- A delivery robot's locked cabinet needs a lid on its welded aluminium tube frame. It carries locks, a circuit board and the plastic top cover, and stops anyone reaching the locks.
- Datum: frame's top face (z), centreline (x, doors at -x), wheel axle (y).
- Frame: x -189 to 213, y -335 to 295.
- Doors and far side panel end at z = 33; the cover's hem starts at 36. The doors' inner faces are at x = -199.
- Door pins, 16 mm across, enter on an arc at y = -80 and 40, z = 22; height setting ±1.3.
- Two 6 mm door sensors at y = -170 and 130, z = 22.
- Locks: M4 at x = -152, y = -130, -100, -10, 20.
- Cover screws, M4 from below: (±105, -280), (±105, -50), (±142.5, 205).
- End skins: M4 at x = -150, 0, 150, y = -377; and x = ±140, z = 22 on a skin leaning 1:3, whose inner face is at y = 363.6 at z = 0.
- Board: M3 at x = 0, ±65, y = -160, -100.
- Leaning staff: 300 N.
- 200 a year.

A flat lid would leave a 3 mm slit between doors and cover, right in front of the locks. So the plate's door edge is bent up into a header 46 mm high, which passes the slit by 10 mm. An upstand of 40 mm passes it by 4 mm on the far side.

The header has two windows of 30 x 21 mm for the door pins. They are wide because the pins swing in on an arc; in height they leave 2.5 mm round a 16 mm pin, enough for the ±1.3 setting. Holes of 6.1 mm hold the sensors.

The windows' upper edge, at z = 32.5, lies only 0.5 mm below the slit, so with the header alone a slightly bent wire pushed over a door would get through to the lock's bolt. A 2 mm aluminium strip, 8 mm deep, is therefore welded along the header's outer face as a ledge; it leaves 2 mm to the doors. Its underside is at z = 32, which is 1 mm below the doors' upper edge and 0.7 mm above a pin at its highest setting (22 + 1.3 + 8 = 31.3). A door at its lowest setting ends at z = 31.7 and leaves a level gap of 0.3 mm under the ledge; level with the windows' edge, the ledge would leave 0.8 mm. But a straight wire that slopes down from the hem's outer edge, at x = -213.4, still gets under the ledge there if it is no more than 0.77 mm thick. Over a door that ends at z = 32.5 or higher none does, so the doors are to be set no lower than that. It is welded from above, so that no bead stands in the pins' way.

The 5 mm joints at the doors' outer ends lie at y = -355 to -350 and 270 to 285. A header from y = -335 to 250 would leave them open above the plate, so it runs from y = -360 to 290, like the upstand. Header and upstand both keep their full height up to y = 264, and are 35 mm high from there on, to pass 1 mm under the cover's back wall; at 33 mm they would leave the whole slit open there. That still leaves a slot 1 mm high and 11 mm long open on each side, up to the end skin's edge at y = 275.

At the +y end, two lugs 50 mm wide are bent up to lean 1:3 and so lie flat against the skin. The -y edge runs out past the frame to reach the other skin's screws.

It is 3 mm aluminium 5052, which welds to the frame and bends without cracking. That thickness also holds clinch nuts for locks and skins. Cover screws pass through 4.5 mm holes.

The model, in build123d:

```python
"""Roof plate. Its flanges are the header behind the doors and the upstand behind the side skin, which close the locks in; a ledge on the header covers its windows, and two lugs hold the rear skin.
Here z counts from the ground: the frame's top face is at 1000. The console end is at +y, the light end at -y."""

import math
from build123d import *

HALF_W = 215
HALF_L = 395
PAN_Z = 246
SEAM_Z = 1005
KNEE_Z, LEAN = 912, 1 / 3  # above the knee the console end leans in
SKIN_T = 2
PAN_T = 3
PAN_INSET = 1.5
SKIRT_T = 1.5
SKIRT_SCREW_Y, SKIRT_SCREW_Z = 215, 38
END_SCREW_X = 82
END_SCREW_Z = 120
SLOT_SPACER = 5
SLOT_SCREWS_AT = (130, (215, 325))
BEAM_Z = 48
BEAM_SCREWS_AT = (48, (322, 360))
DOOR_Y = -20
FORMED_T = 2.7
COVER_DRAFT = 3
HEAD_Y = 222
HEAD_Z = 1075
BACKING = (350, 56, 3)
BACKING_LEG = 65
BACKING_FOOT = 30
PLATE_Z = 24
PLATE_T = 4
DECK_Z = 165
DECK_T = 3
BRIDGE_Y = 222
CASTOR_X = 153
CASTOR_Y = 305
CASTOR_H = 90
CASTOR_HOLES = (61.5, 51.5)
BATTERY_TRAY_T = 3
BATTERY_EAR_Y = 100
BATTERY_SCREW_X = 68
BRACKET_T = 2
BATTERY_CLAMP = (160, 50, 3)
CLAMP_SCREW_X = 70
ARM_X = 88
SPRING_Y = -66
TUBE = 25
FRAME_X = (-176.5, 200.5)
CARGO_HALF = 290
ROOF_Z = 1000
ROOF_T = 3
LINER_T = 1
HATCH_T = 4
HATCH_SCREW_Y = 240
HATCH_SCREW_IN = 4.5
COVER_POST_X = 105
COVER_POST_YS = (-280, -50)
HEADER_Z, LUG_Z, UPSTAND_X, UPSTAND_YS, UPSTAND_ZS = 1046, 1032, 206, (-360, 264, 290), (1040, 1035)  # header and upstand box the locks in; both step down at 264, to pass under the cover's back wall
LEDGE, LEDGE_Z = (8, 2), 1032  # LEDGE: depth, thickness; LEDGE_Z: its underside, between the doors' upper edge and the highest striker
HINGE_X, HINGE_Y, HINGE_ZS = -205.5, 346, (388, 858)  # HINGE_Y: from the doors' meeting line; the brackets stand 2 clear of the skins
HINGE_BRACKET_T = 6
BRACKET_HOLES = (-8, 8)
HINGE_PLAY = 0.4
STRIKER_Y = 60
STRIKER_Z = 1022
STRIKER_WINDOW = (30, 21)
LOCK_X = -171
LOCK_CASE = (22, 46, 28)
LOCK_STANDOFF = 12
REED_Y = 150
REED_HOLE = 6.1
TRAY_SCREWS_AT = ((140, -232), (95, 10), (128, 150))
BOARD_LIFT = 8
COMPUTER, COMPUTER_AT, DRIVER, DRIVER_AT, RESERVE, RESERVE_AT = (128, 100, 48), (-108, -135), (150, 97, 32), (0, -273), (76, 70, 40), (-96, 90)
UNIT_FLANGE = (16, 2)
UNIT_SCREW_IN = 10
BOARDS = {"power": (170, 100), "motion": (110, 60), "lock": (140, 70)}
CAMERA = (90, 25, 25)
CLEAR = {3: 3.4, 4: 4.5, 5: 5.5, 6: 6.6, 8: 9}
CLINCH_HOLE = 5.4
WELD_NUTS = {4: (6, 9, 3.5), 5: (7, 10, 4), 6: (8, 11, 5), 8: (10.5, 14, 6.5)}  # DIN 929: hole, across flats, height
UP = (0, 0, 1)
DOWN = (0, 0, -1)
EAST = (1, 0, 0)
WEST = (-1, 0, 0)
NORTH = (0, 1, 0)
SIDES = (-1, 1)


def facing(point, way, x_dir=None):
    """A place at point whose z axis points that way."""
    return Plane(origin=point, x_dir=x_dir, z_dir=way).location


def both_sides(half):
    """An outline that is symmetric about x = 0, from its right half."""
    return [*half, *((-x, *rest) for x, *rest in reversed(half))]


def holes(places, d, depth):
    with Locations(*places):
        Hole(d / 2, depth)


def nut_holes(*names):
    """Holes for the weld nuts or clinch nuts of these names."""
    for kind, d, places in (NUTS[name] for name in names):
        holes(places, WELD_NUTS[d][0] if kind == "weld" else CLINCH_HOLE, PLATE_T + 0.5)


def folded(faces, t, r=None, beside=()):
    """Bent sheet from the sharp outlines of its faces. The metal lies behind the first face, whose corners run anticlockwise.
    Each later face is bent from the first one with which it shares an edge; other shared edges, also with faces beside the piece, are open seams."""
    r, relief = r or t, 0.5
    rings = [[Vector(p) for p in face] for face in (*faces, *beside)]
    sides = lambda ring: list(zip(ring, ring[1:] + ring[:1]))
    normal = lambda ring: sum((a.cross(b) for a, b in sides(ring)), Vector()).normalized()

    def shared(one, other):
        for i, (a, b) in enumerate(sides(one)):
            way = (b - a).normalized()
            for j, ends in enumerate(sides(other)):
                low, high = sorted((p - a).dot(way) for p in ends)
                if all((p - a).cross(way).length < 1e-4 for p in ends) and min(high, (b - a).length) - max(low, 0) > 1:
                    yield i, j, (ends[1] - ends[0]).dot(way) > 0

    setback, bends = {}, []
    for k in range(1, len(rings)):
        parent = None
        for j in range(min(k, len(faces))):
            if parent is None and any(same for _, _, same in shared(rings[j], rings[k])):
                rings[k].reverse()
            for i, m, _ in shared(rings[j], rings[k]):
                a, b = sides(rings[j])[i]
                angle = normal(rings[j]).get_angle(normal(rings[k]))
                slope = math.tan(math.radians(angle / 2))
                if parent is None and k < len(faces):
                    parent, outward = j, normal(rings[j]).cross(normal(rings[k])).dot(b - a) > 0
                    setback[j, i] = setback[k, m] = (r + t * outward) * slope
                    bends.append((j, i, k, m, angle, outward))
                else:
                    setback[j, i] = setback[k, m] = t * slope + (0.15 if k < len(faces) else 0.03)

    flats, solids = [], []
    for k, ring in enumerate(rings[:len(faces)]):
        n = normal(ring)
        lines = [(a + n.cross((b - a).normalized()) * setback.get((k, i), 0), (b - a).normalized()) for i, (a, b) in enumerate(sides(ring))]
        flats.append([p + u * ((q - p).cross(v).dot(n) / u.cross(v).dot(n)) for (p, u), (q, v) in zip(lines[-1:] + lines, lines)])
        solids.append(Solid.extrude(Face(Wire.make_polygon(flats[k])), n * -t))
    bent = {(j, i) for j, i, *_ in bends} | {(k, m) for _, _, k, m, *_ in bends}
    for j, i, k, m, angle, outward in bends:
        (a, b), (d, c), n = sides(flats[j])[i], sides(flats[k])[m], normal(rings[j])
        way = (b - a).normalized()
        eased = lambda face, edge: relief * ((face, edge % len(flats[face])) in bent)
        start = a + way * max(eased(j, i - 1), (c - a).dot(way) + eased(k, m + 1))
        end = a + way * min((b - a).length - eased(j, i + 1), (d - a).dot(way) - eased(k, m - 1))
        axis = Axis(a - n * (r + t), way) if outward else Axis(a + n * r, -way)
        solids.append(Solid.revolve(Face(Wire.make_polygon([start, end, end - n * t, start - n * t])), angle, axis))
    return solids[0].fuse(*solids[1:]).clean()


def flange(a, b, way, start=0, end=0):
    """A face that reaches the given way from the edge a-b, and stays short of its ends by start and end."""
    a, b = Vector(a), Vector(b)
    a, b = a + (b - a).normalized() * start, b - (b - a).normalized() * end
    return [a, b, b + Vector(way), a + Vector(way)]


def leaning(y, z):
    """Where a line of the console end that stands at y below the knee lies at height z."""
    return y - LEAN * max(z - KNEE_Z, 0)


def grid(xs, ys, z, way=UP):
    return [facing((x, y, z), way) for x in xs for y in ys]


def pair(half, middle=0):
    return (middle - half, middle + half)


def sunk(places, depth):
    return [place * Pos(0, 0, -depth) for place in places]


def lifted(places, height):
    return sunk(places, -height)


def behind(places, depth):
    """The places on the far face of what is that thick, looking the other way."""
    return [place * Pos(0, 0, -depth) * Rot(180, 0, 0) for place in places]


DRAFT_SLOPE = math.tan(math.radians(COVER_DRAFT))
LEANING = facing((0, HALF_L, KNEE_Z), (0, 1, LEAN), WEST)
HEAD_BACK = facing((0, HEAD_Y, HEAD_Z), (0, 1, DRAFT_SLOPE), WEST)
SKIRT_SCREWS = [facing((s * HALF_W, y, SKIRT_SCREW_Z), (s, 0, 0), NORTH) for s in SIDES for y in pair(SKIRT_SCREW_Y)]
END_SCREWS = grid(pair(END_SCREW_X), [HALF_L], END_SCREW_Z, NORTH)
SKIN_PEGS = [Pos(x, y, PAN_Z) for y in pair(HALF_L - 18) for x in pair(120)]
FRONT_SKIN_SCREWS = grid((-150, 0, 150), [18 - HALF_L], SEAM_Z)
REAR_SKIN_SCREWS = [LEANING * Pos(u, 116) for u in pair(140)]
PLATE_TOP = PLATE_Z + PLATE_T
DECK_TOP = DECK_Z + DECK_T
CASTORS = [Pos(x, y, CASTOR_H) for y in pair(CASTOR_Y) for x in pair(CASTOR_X)]
CASTOR_SCREWS = [facing(castor.position + Vector(x, y, -2.5), DOWN) for castor in CASTORS for x in pair(CASTOR_HOLES[0] / 2) for y in pair(CASTOR_HOLES[1] / 2)]
BRIDGE_SCREWS = [Pos(x, y, PLATE_TOP + PLATE_T) for y in pair(BRIDGE_Y - 20) for x in (-160, -60, 60, 160)]
BEAM_SPACERS = grid(pair(BEAM_SCREWS_AT[0]), BEAM_SCREWS_AT[1], PLATE_TOP)
RODS = [Pos(x, SPRING_Y) for x in pair(ARM_X)]
BATTERY_Z = PLATE_TOP + BATTERY_TRAY_T
BATTERY_SCREWS = grid(pair(BATTERY_SCREW_X), pair(BATTERY_EAR_Y), BATTERY_Z)
TRAY_TOP = DECK_TOP + BRACKET_T
CLAMP_SCREWS = grid(pair(CLAMP_SCREW_X), [0], TRAY_TOP + BATTERY_CLAMP[2])
SLOT_FLOOR_Z = DECK_TOP + SLOT_SPACER + SKIRT_T
SLOT_SCREWS = grid(pair(SLOT_SCREWS_AT[0]), SLOT_SCREWS_AT[1], SLOT_FLOOR_Z)
COMPUTER_PLACE, DRIVER_PLACE, RESERVE_PLACE = (Pos(*at, TRAY_TOP) * Rot(0, 0, turn) for at, turn in ((COMPUTER_AT, 90), (DRIVER_AT, 0), (RESERVE_AT, 90)))
UNIT_SCREWS = [unit * place for unit, (w, l, _), rows in ((COMPUTER_PLACE, COMPUTER, SIDES), (DRIVER_PLACE, DRIVER, SIDES), (RESERVE_PLACE, RESERVE, [0]))
               for place in grid(pair((w + UNIT_FLANGE[0]) / 2), [row * (l / 2 - UNIT_SCREW_IN) for row in rows], UNIT_FLANGE[1])]
TRAY_SCREWS = [Pos(*p, TRAY_TOP) for p in both_sides(TRAY_SCREWS_AT)]
BOARD_PLACES = {"power": Pos(110, -138, DECK_TOP + BOARD_LIFT) * Rot(0, 0, -90), "motion": Pos(90, 105, DECK_TOP + BOARD_LIFT) * Rot(0, 0, 90), "lock": Pos(0, -130, ROOF_Z + BOARD_LIFT + 2)}
BOARD_HOLES = {name: [(x, y) for x in (*pair(w / 2 - 5), *[0] * (w > 120)) for y in pair(l / 2 - 5)] for name, (w, l) in BOARDS.items()}
BOARD_POSTS = {name: [BOARD_PLACES[name] * Pos(*p) for p in points] for name, points in BOARD_HOLES.items()}
POST_YS, FRAME_MID_Z = pair(CARGO_HALF + TUBE / 2, DOOR_Y), (PAN_Z + ROOF_Z) / 2
RAIL_ZS = (PAN_Z + TUBE / 2, ROOF_Z - TUBE / 2)
FACE_X = FRAME_X[0] - TUBE / 2
ROOF_TOP = ROOF_Z + ROOF_T
ENDS = {e: Pos(0, DOOR_Y, FRAME_MID_Z) * Rot(90 - 90 * e, 0, 0) for e in SIDES}  # turns what stands at the console end over to the light end
LINER_SCREW_AT, SIDE_SCREW_ZS = (CARGO_HALF + 17, (-290, 0, 290)), (-330, 0, 330)
LINER_SCREWS = [ENDS[e] * facing((FACE_X - LINER_T, LINER_SCREW_AT[0], z), WEST, NORTH) for e in SIDES for z in LINER_SCREW_AT[1]]
SIDE_SKIN_SCREWS = [facing((HALF_W, y, FRAME_MID_Z + z), EAST) for y in POST_YS for z in SIDE_SCREW_ZS]
HINGES = {e: [Pos(HINGE_X, DOOR_Y + e * HINGE_Y, z) for z in HINGE_ZS] for e in SIDES}  # in the middle of each bracket
HINGE_BRACKETS, LEAVES = ({e: [hinge * Pos(0, 0, z) * Rot(90 - 90 * e, 0, 0) for hinge in HINGES[e]] for e in SIDES} for z in (0, -HINGE_PLAY / 2))
WEB_X, WEB_Y = FRAME_X[0] - HINGE_X, CARGO_HALF + TUBE - HINGE_Y
BRACKET_SCREWS = [bracket * facing((WEB_X, WEB_Y + HINGE_BRACKET_T, z), NORTH) for e in SIDES for bracket in HINGE_BRACKETS[e] for z in BRACKET_HOLES]
HATCH_Z, HATCH_SCREW_VS = RAIL_ZS[0] + TUBE / 2 + LINER_T, (-HATCH_SCREW_Y, 0, HATCH_SCREW_Y)
HATCH_SCREWS = grid((FRAME_X[0] + HATCH_SCREW_IN, FRAME_X[1] - HATCH_SCREW_IN), [DOOR_Y + v for v in HATCH_SCREW_VS], HATCH_Z + HATCH_T)
REEDS = {e: facing((FACE_X, DOOR_Y + e * REED_Y, STRIKER_Z), WEST) for e in SIDES}
LOCKS = [Pos(LOCK_X, DOOR_Y + e * STRIKER_Y - LOCK_STANDOFF, ROOF_TOP) for e in SIDES]
LOCK_HOLES = [(LOCK_CASE[0] / 2 + 8, y) for y in pair(15, -LOCK_CASE[1] / 2)]
LOCK_SCREWS = [lock * Pos(*p, 2) for lock in LOCKS for p in LOCK_HOLES]
COVER_POSTS = grid(pair(COVER_POST_X), COVER_POST_YS, ROOF_TOP)
BACKING_PLACE = HEAD_BACK * Pos(0, 0, -FORMED_T)
BACKING_HEEL = BACKING_PLACE.position.Y + (BACKING_PLACE.position.Z - ROOF_TOP) * DRAFT_SLOPE  # where its legs meet the roof
BACKING_FEET = grid(pair((BACKING[0] - BACKING_LEG) / 2), [round(BACKING_HEEL - 0.6 * BACKING_FOOT)], ROOF_TOP)
COVER_SCREWS = behind([*COVER_POSTS, *BACKING_FEET], ROOF_T)
CAMERA_Y = PAN_INSET + PAN_T + 0.5 + CAMERA[2] - HALF_L  # its back
CAMERA_BRACKET_SCREWS = grid(pair(25), [CAMERA_Y + 18], PAN_Z)
NUTS = {
    "Rod foot nut": ("weld", 8, behind(lifted(RODS, PLATE_Z), 0)),
    "Castor nut": ("weld", 8, behind(CASTOR_SCREWS, 2.5 + PLATE_T)),
    "Bumper beam nut": ("weld", 8, lifted(BEAM_SPACERS, BEAM_Z + PLATE_T - PLATE_TOP)),
    "Bridge nut": ("weld", 6, behind(BRIDGE_SCREWS, 2 * PLATE_T)),
    "Skirt nut": ("weld", 6, behind(SKIRT_SCREWS, SKIRT_T + PLATE_T)),
    "End panel nut": ("weld", 6, behind(END_SCREWS, SKIRT_T + PLATE_T)),
    "Battery nut": ("weld", 5, behind(BATTERY_SCREWS, BATTERY_TRAY_T + PLATE_T)),
    "Deck nut": ("weld", 4, [facing((place.position.X, place.position.Y, DECK_Z), DOWN) for place in (*TRAY_SCREWS, *CLAMP_SCREWS, *SLOT_SCREWS)]),
    "Unit nut": ("clinch", 4, behind(UNIT_SCREWS, UNIT_FLANGE[1] + BRACKET_T)),
    "Camera bracket nut": ("clinch", 4, behind(CAMERA_BRACKET_SCREWS, PAN_T + BRACKET_T)),
    "Peg nut": ("clinch", 4, behind(SKIN_PEGS, PAN_T)),
    "Roof nut": ("clinch", 4, behind([*LOCK_SCREWS, *FRONT_SKIN_SCREWS, *REAR_SKIN_SCREWS], SKIN_T + ROOF_T)),
    "Backing nut": ("clinch", 4, lifted(BACKING_FEET, BACKING[2])),
    "Hinge nut": ("rivet", 5, sunk(BRACKET_SCREWS, HINGE_BRACKET_T)),
    "Liner nut": ("rivet", 5, sunk(LINER_SCREWS, LINER_T)),
    "Side skin nut": ("rivet", 5, sunk(SIDE_SKIN_SCREWS, SKIN_T)),
    "Hatch nut": ("closed rivet", 5, sunk(HATCH_SCREWS, HATCH_T + LINER_T)),
}

lean_y, (first, step, last), (high, low) = leaning(HALF_L - SKIN_T * math.hypot(1, LEAN), ROOF_Z), UPSTAND_YS, UPSTAND_ZS
half = lambda x: [(x - 24, 8 - HALF_L), (x, 32 - HALF_L), (x, POST_YS[1] + TUBE / 2), (165, POST_YS[1] + 40), (165, lean_y), (115, lean_y), (115, POST_YS[1] + 14)]
plan = [*((u, v, ROOF_Z) for u, v in half(UPSTAND_X)), *((-u, v, ROOF_Z) for u, v in reversed(half(-FACE_X)))]
header, upstand = ([(x, y, z) for y, z in ((first, ROOF_Z), (last, ROOF_Z), (last, low), (step, low), (step, top), (first, top))]
                   for x, top in ((FACE_X, HEADER_Z), (UPSTAND_X, high)))
lugs = [flange((s * 115, lean_y, ROOF_Z), (s * 165, lean_y, ROOF_Z), Vector(0, -LEAN, 1) * (LUG_Z - ROOF_Z)) for s in SIDES]
with BuildPart() as roof:
    add(folded([plan[::-1], header, upstand, *lugs], ROOF_T))
    with BuildSketch(Plane.YZ.offset(FACE_X)):
        with Locations(*((DOOR_Y + y, STRIKER_Z) for y in pair(STRIKER_Y))):
            RectangleRounded(*STRIKER_WINDOW, 6)
    extrude(amount=ROOF_T, mode=Mode.SUBTRACT)
    with Locations((FACE_X - LEDGE[0] / 2, (first + last) / 2, LEDGE_Z + LEDGE[1] / 2)):
        Box(LEDGE[0], last - first, LEDGE[1])  # a strip, welded on from above
    nut_holes("Roof nut")
    holes(COVER_SCREWS, CLEAR[4], 4)
    holes(REEDS.values(), REED_HOLE, 4)
    holes(BOARD_POSTS["lock"], 4.2, BOARD_LIFT + 3)  # for M3 clinch standoffs

result = roof.part
```
